This endless track drives a small crawler along wet, oily drains. Datum: the drive wheel's axis, at the track's middle plane; x forward, z up.

- Drive wheel: 15 grooves, pitch radius 23.87 mm; each groove 3.15 mm in radius, centred at 22 mm, with flanks opened 20°. The grooves run from 6.3 mm inboard of the middle to 1.5 mm outboard; a plain rim beside them carries the inboard lane only.
- Idlers: 21.3 mm in diameter, 28.4 wide, at (115.5, −12) and (126, 12), with a middle groove 12.6 wide and 13.5 in diameter. The upper one adjusts 4 mm back and 2 forward.
- Fixed guides leave a middle channel 12.6 mm wide.
- Rollers bear on the inside from 9 to 14.3 mm either side of the middle, level with the idlers.
- Fixed parts overhead start at z = 35. A fixed plate rises beside the upper run, 14.5 mm outboard of the middle.
- Pull 84 N; ground load 73 N, at times on one edge.
- Fits left and right tracks; 120 a year.

Oil in the drains points to nitrile, press moulded. The pitch line round the three wheels is 380 mm, so 38 teeth at 10 mm close the loop.

Rubber alone would stretch out of pitch. The moulding leaves room on the pitch line for an aramid band, 26 × 0.3 mm, which sees 84/(26 × 0.3) = 11 MPa from the pull, and the tension set at the upper idler on top. Narrow ribs of the mould, one between each two teeth, hold it at that depth and leave small grooves inside.

The teeth are 12 mm wide and 3.45 high, so they both drive and guide, with 0.3 mm a side in the channel. The drive wheel's grooves take 7.5 mm of that width. Smooth lanes beside the teeth run on rollers and idlers. The belt is 28 mm wide with a 2.8 mm back.

Nineteen lugs, 4.5 mm high, stand over every second tooth, so the back between stays free to bend. They pass 5 mm under the parts overhead. Both edges are alike, so one mould serves both tracks.

The model, in CadQuery:

```python
"""Track belt."""

import math
import cadquery as cq

BELT_PITCH, SPROCKET_TEETH, BELT_TEETH, BELT_W = 10, 15, 38, 28
PITCH_R = BELT_PITCH * SPROCKET_TEETH / math.tau
BELT_IN_R, BELT_BACK_R, LUG_R = 22.7, 25.5, 30
TOOTH_R, TOOTH_CENTRE_R, TOOTH_W, TOOTH_CHAMFER = 2.75, 22, 12, 0.5  # the teeth drive and guide, between two smooth lanes
LUG_BASE, LUG_TIP = 5.5, 3
CARCASS_T, CARCASS_W = 0.3, 26  # the belt's cords, on its pitch line
WINDING_NOSE_W = (0.8, 1.4)  # a rib of the mould between each two teeth, over which the cords lie taut
IDLER_Z = 12
LOWER_IDLER, UPPER_IDLER = (115.5, -IDLER_Z), (126, IDLER_Z)  # the pitch line round them is 380 long
RAMP = math.degrees(math.atan2(UPPER_IDLER[0] - LOWER_IDLER[0], 2 * IDLER_Z))


def polar(r, angle, about=(0, 0)):
    return (about[0] + r * math.cos(math.radians(angle)), about[1] + r * math.sin(math.radians(angle)))


def side(y):
    """The side view at y; it extrudes toward -Y."""
    return cq.Workplane("XZ", origin=(0, y, 0))


WHEELS = [((0, 0), 0, 90, 270), (LOWER_IDLER, IDLER_Z, 270, 360 - RAMP), (UPPER_IDLER, IDLER_Z, 360 - RAMP, 450)]


def belt_line(r, width):
    """The solid outline round sprocket and idlers that has radius r at the sprocket."""
    centre, less, _, b = WHEELS[-1]
    line = side(width / 2).moveTo(*polar(r - less, b, centre))
    for centre, less, a, b in WHEELS:
        start, middle, end = [polar(r - less, angle, centre) for angle in (a, (a + b) / 2, b)]
        line = line.lineTo(*start).threePointArc(middle, end)
    return line.close().extrude(width)


def belt_station(run, r):
    """The place so far along the pitch line, at radius r, with its Y pointing outward."""
    for (centre, less, a, b), (onward, onward_less, _, _) in zip(WHEELS, WHEELS[1:] + WHEELS[:1]):
        arc, straight = math.radians(b - a) * (PITCH_R - less), math.dist(polar(r - less, b, centre), polar(r - onward_less, b, onward))
        if run <= arc + straight:
            angle = a + (b - a) * min(run / arc, 1)
            x, z = polar(max(run - arc, 0), b + 90, polar(r - less, angle, centre))
            return cq.Location((x, z, 0), (0, 0, 1), angle - 90)
        run -= arc + straight


def along_belt(part, width, r, first=0, every=1):
    """Copies of a part of this width, centred across the belt."""
    places = [belt_station((k + first) * BELT_PITCH, r) for k in range(0, BELT_TEETH, every)]
    return side(width / 2).pushPoints(places).eachpoint(lambda at: part.val().moved(at), True)


def make_belt_carcass():
    return belt_line(PITCH_R + CARCASS_T / 2, CARCASS_W).cut(belt_line(PITCH_R - CARCASS_T / 2, CARCASS_W))


def wedge(tip, base, high):
    """A lug or rib: its tip on the origin, its base so far along Y."""
    points = [(-tip / 2, 0), (tip / 2, 0), (base / 2, high), (-base / 2, high)]
    return cq.Workplane("XY").polyline(points).close().extrude(BELT_W)


def belt_tooth():
    root = BELT_IN_R - TOOTH_CENTRE_R + 0.2
    return (
        cq.Workplane("XY")
        .moveTo(-TOOTH_R, root)
        .lineTo(-TOOTH_R, 0)
        .threePointArc((0, -TOOTH_R), (TOOTH_R, 0))
        .lineTo(TOOTH_R, root)
        .close()
        .extrude(TOOTH_W)
        .faces("|Z")
        .edges("not >Y")
        .chamfer(TOOTH_CHAMFER)
    )


def make_track_belt():
    """Alike on both edges, so that it serves either module either way round."""
    nose = wedge(*WINDING_NOSE_W, BELT_IN_R - PITCH_R - 0.2)
    inside = (
        belt_line(BELT_IN_R, BELT_W)
        .union(along_belt(nose, BELT_W, PITCH_R, 0.5))
        .intersect(belt_line(PITCH_R - CARCASS_T / 2, BELT_W))
    )
    lug = wedge(LUG_TIP, LUG_BASE, BELT_BACK_R - LUG_R - 0.5)
    return (
        belt_line(BELT_BACK_R, BELT_W)
        .union(along_belt(lug, BELT_W, LUG_R, 1, 2))
        .cut(inside)
        .union(along_belt(belt_tooth(), TOOTH_W, TOOTH_CENTRE_R))
        .cut(make_belt_carcass())
    )


result = make_track_belt()
```
